- One long side of a leaf bin on a vacuum rover. The crew judges the fill through it.
- Datum: the lower rear corner, on top of the bin's floor.
- Floor: 270 mm long and 200 wide. This wall stands on it, flush with its long edge and both ends.
- End walls: 4 mm thick and 192 mm wide; they stand between the two sides and are cemented to them.
- Lid: its foam seal rests 414 mm above the datum.
- A sensor holder on the outside takes two 2.9 mm tapping screws from within, 20 and 32 mm ahead of the datum and 368 mm up.
- Suction up to 1 kPa inside.
- A lift-out basket stands 6 mm from the inner face and must not jam.
- Two a year, left and right.

Clear acrylic shows the fill and cements to the floor and end walls without screws. The end walls' 192 mm leaves 4 mm for each side on the 200 mm floor, so the sheet is 4 mm.

Is that stiff enough? The top edge has only the lid's foam, so I take a strip that spans the 262 mm between the end walls. At 1 kPa it bends at 3.2 MPa, far below acrylic's strength. With a modulus of 3,000 MPa it gives 3.8 mm, so the basket's 6 mm gap stays open.

The outline is a plain rectangle, 270 x 414 mm, laser-cut with two 3.4 mm holes for the holder's screws. A flat sheet has no inner or outer face, so one drawing serves left and right.

The model, in build123d:

```python
"""Side wall. The origin is the middle of one face, x points forward and y up; FRAME_LOW, BIN_TOP and RANGER_Z are heights above the ground."""

from build123d import *

CLEAR = {2.2: 2.7, 2.9: 3.4, 3: 3.4, 4: 4.5, 5: 5.5, 8: 8.2}  # holes that screws pass
FRAME_LOW = 160
BIN_LENGTH = 270
BIN_TOP = 578
BIN_WALL = 4
BIN_FLOOR = FRAME_LOW + BIN_WALL
BIN_HEIGHT = BIN_TOP - BIN_FLOOR
RANGER_Z = 532
RANGER_SCREWS = (20, 32)


def sheet(size, thickness, holes=(), corner=0):
    """A flat rectangle about its middle, with round holes given as (x, y, d)."""
    with BuildPart() as piece:
        with BuildSketch():
            RectangleRounded(*size, corner) if corner else Rectangle(*size)
            for x, y, d in holes:
                with Locations((x, y)):
                    Circle(d / 2, mode=Mode.SUBTRACT)
        extrude(amount=thickness)
    return piece.part


width = BIN_LENGTH
holes = [(u - BIN_LENGTH / 2, RANGER_Z, CLEAR[2.9]) for u in RANGER_SCREWS]

result = sheet((width, BIN_HEIGHT), BIN_WALL, [(u, z - BIN_FLOOR - BIN_HEIGHT / 2, d) for u, z, d in holes])
```
